We need the container of a 1000 mL wide-mouth laboratory bottle, 100,000 a year. Heights are below the rim.

- **Holders:** 101 mm round body.
- **Cap thread:** major 80 mm, root 76 mm, three right-hand starts at 16, 136 and 256 degrees, lead 15 mm, 30 degree flanks. The cap's ridges reach in to 77.4 mm, start 26.3 mm down and bear from below.
- **Cap bore:** 80.6 mm, widening to 82.8 mm from 30 to 35 mm down.
- **Cap seal:** a plug, 66.4 mm across at 4 mm down, needs 0.5 mm squeeze a side and a lead-in. A stop lands on the rim between 69 and 71.4 mm.
- **Pouring ring:** stands 6.1 mm down, 76 mm across. Four lugs reach in to 71.2 mm about 4.5 mm down and must catch 0.8 mm a side. Its 72.2 mm top bore must be stretched 0.3 mm a side.

The cap pulls with 325 N. Contents must show, with marks every 100 mL and 200 mL spare. Tools of 55 mm enter. Keep it under 700 g and 240 mm. It sees 250 °C, 70 K shocks and a 10 degree slope.

The bake and the shocks call for clear borosilicate glass 3.3. It is pressed and blown: a plunger forms the bore and mouth, a neck ring the thread and ring seat, and a mould the body, with its scale lines sunk 0.2 mm. Then it is annealed and printed.

- The 3.8 mm wall leaves 93.4 mm inside, so 100 mL rises 14.6 mm. All ten lines fall on the straight wall, and about 295 mL remains above.
- The 65 mm bore passes the tools. It opens to 67 mm over the last 5 mm, so at the plug's nose the glass is 65.4 mm: 0.5 mm squeeze a side, met gradually.
- A 72.8 mm lip above a 71 mm round groove gives the ring its catch and stretch. A ledge 6.1 mm down carries it.
- Ridges have round crests, which glass fills and releases well. Each runs 375 degrees.
- The base is raised 2 mm, so the bottle stands on a ring reaching 81 mm across.

The glass behind the groove is only about 2.9 mm thick, the price of the ring seat.

The part in build123d (millimetres):

```python
"""Bottle, z up from the bench that it stands on; the rim is at z = 217."""

from math import atan2, pi, radians, tan
from build123d import *

BODY_R, RIM_Z, WALL, HEEL_R = 50.5, 217, 3.8, 10
STAND_R, PUSH_R, PUSH_UP, PUSH_BLEND = 37, 27, 2, 15  # standing ring round the raised centre of the base
SHOULDER_Z, SHOULDER_R, NECK_Z, NECK_R, NECK_BLEND = 165, 25, 179, 39.2, 8
BEAD_R, BEAD_Z, BEAD_UNDER, BEAD_OVER, EDGE_R = 41.4, 186, 1.4, 3.5, 0.5  # transfer bead
BORE_R, THROAT_R = 32.5, 34.5  # the plunger's straight bore, and where the shoulder runs into it
MOUTH_H, MOUTH_TAPER, MOUTH_ROUND = 5, 0.2, 1  # sealing cone, pressed by the plunger and left fire-smooth
RIM_R, RIM_H, RIM_BLEND = 36.4, 2.5, 5  # retaining lip for the ring
GROOVE_R, GROOVE_H, GROOVE_ROUND, LEDGE_Z = 35.5, 1.9, 1.3, 210.9  # round groove under it, and the ledge that the ring stands on
MARKS, MARK_ML, MARK_ARC = 10, 100, 28
MARK_R, MARK_DEPTH = 0.7, 0.2
THREAD_R, ROOT_R, PITCH, STARTS, FLANK = 40, 38, 5, 3, 30
LEAD = PITCH * STARTS
RIDGE_TIP, RIDGE_ROOT, RIDGE_FOOT, RIDGE_Z, RIDGE_FROM, RIDGE_ARC = 1, 0.8, 0.5, 192.5, 256, 375
SEAT_IN = 34.5
INNER_R, DROP = BODY_R - WALL, WALL * tan(atan2(BODY_R - NECK_R, NECK_Z - SHOULDER_Z) / 2)
OUTSIDE = [
    (0, PUSH_UP), (PUSH_R, PUSH_UP, PUSH_BLEND), (STAND_R, 0, PUSH_BLEND), (BODY_R, 0, HEEL_R),
    (BODY_R, SHOULDER_Z, SHOULDER_R), (NECK_R, NECK_Z, NECK_BLEND),
    (NECK_R, BEAD_Z - BEAD_UNDER, 1), (BEAD_R, BEAD_Z, EDGE_R), (ROOT_R, BEAD_Z + BEAD_OVER, 2),
    (ROOT_R, LEDGE_Z, EDGE_R), (GROOVE_R, LEDGE_Z, GROOVE_ROUND), (GROOVE_R, LEDGE_Z + GROOVE_H, GROOVE_ROUND),
    (RIM_R, RIM_Z - RIM_H, RIM_BLEND), (RIM_R, RIM_Z, EDGE_R), (0, RIM_Z)]
INSIDE = [
    (0, PUSH_UP + WALL), (PUSH_R, PUSH_UP + WALL, PUSH_BLEND), (STAND_R, WALL, PUSH_BLEND), (INNER_R, WALL, HEEL_R - WALL),
    (INNER_R, SHOULDER_Z - DROP, SHOULDER_R - WALL), (THROAT_R, NECK_Z, NECK_BLEND + WALL), (BORE_R, BEAD_Z + BEAD_OVER, SHOULDER_R),
    (BORE_R, RIM_Z - MOUTH_H, MOUTH_H), (BORE_R + MOUTH_H * MOUTH_TAPER, RIM_Z, MOUTH_ROUND), (SEAT_IN, RIM_Z),
    (SEAT_IN, RIM_Z + WALL), (0, RIM_Z + WALL)]


def rounded(corners):
    """A face from (r, z) corners; a third number rounds that corner."""
    with BuildSketch() as face:
        Polygon(*[c[:2] for c in corners], align=None)
        for r, z, *radius in corners:
            if radius:
                fillet(face.vertices().sort_by_distance((r, z, 0))[0], radius[0])
    return face.face()


def ridge(root_r, crest_r, tip, z, arc):
    """One start of the thread, round in crest, root and ends."""
    way, lengths = (1 if crest_r > root_r else -1), arc // 72
    half = (abs(crest_r - root_r) + tip) * tan(radians(FLANK))
    flank = [(root_r - way * 0.3, half + RIDGE_FOOT), (root_r - way * 0.1, half + RIDGE_FOOT), (root_r, half, RIDGE_ROOT)]
    lower, upper = ([(r, z + side * h, *radius) for r, h, *radius in flank] for side in (-1, 1))
    section = Plane.XZ * rounded([*lower, (crest_r + way * tip, z, tip), *upper[::-1]])
    rise = LEAD * arc / 360
    helix = Edge.make_helix(LEAD, rise, root_r, center=(0, 0, z))
    nose, radial = split(section, Plane.XY.offset(z)), Axis((0, 0, z), (1, 0, 0))
    tail = Location((0, 0, rise), arc) * revolve(nose, radial.reverse(), 180)
    with BuildPart() as start:
        sweep(section, Wire([helix.trim(k / lengths, (k + 1) / lengths) for k in range(lengths)]), is_frenet=True)
        revolve(nose, radial, 180)
        add(tail)
    return start.part


def bottle_room():
    with BuildPart() as room:
        with BuildSketch(Plane.XZ):
            add(rounded(INSIDE))
        revolve(axis=Axis.Z)
    return room.part


def mark_heights():
    """The level of each 100 mL."""
    heel_volume = split(bottle_room(), Plane.XY.offset(HEEL_R), Keep.BOTTOM).volume
    return [HEEL_R + (k * MARK_ML * 1000 - heel_volume) / (pi * INNER_R ** 2) for k in range(1, MARKS + 1)]


def mark():
    """The room of one scale line, centred on -Y."""
    path_r = BODY_R + MARK_R - MARK_DEPTH
    with BuildPart() as line:
        with BuildSketch(Plane.XZ), Locations((path_r, 0)):
            Circle(MARK_R)
        revolve(axis=Axis.Z, revolution_arc=MARK_ARC)
        with PolarLocations(path_r, 2, 0, MARK_ARC, endpoint=True):
            Sphere(MARK_R)
    return Rot(0, 0, -90 - MARK_ARC / 2) * line.part


start, room = ridge(ROOT_R, THREAD_R, RIDGE_TIP, RIDGE_Z, RIDGE_ARC), bottle_room()
line, levels = mark(), mark_heights()
with BuildPart() as bottle:
    with BuildSketch(Plane.XZ):
        add(rounded(OUTSIDE))
    revolve(axis=Axis.Z)
    add(room, mode=Mode.SUBTRACT)
    with PolarLocations(0, STARTS, RIDGE_FROM):
        add(start)
    with Locations([(0, 0, z) for z in levels]):
        add(line, mode=Mode.SUBTRACT)

result = bottle.part
```
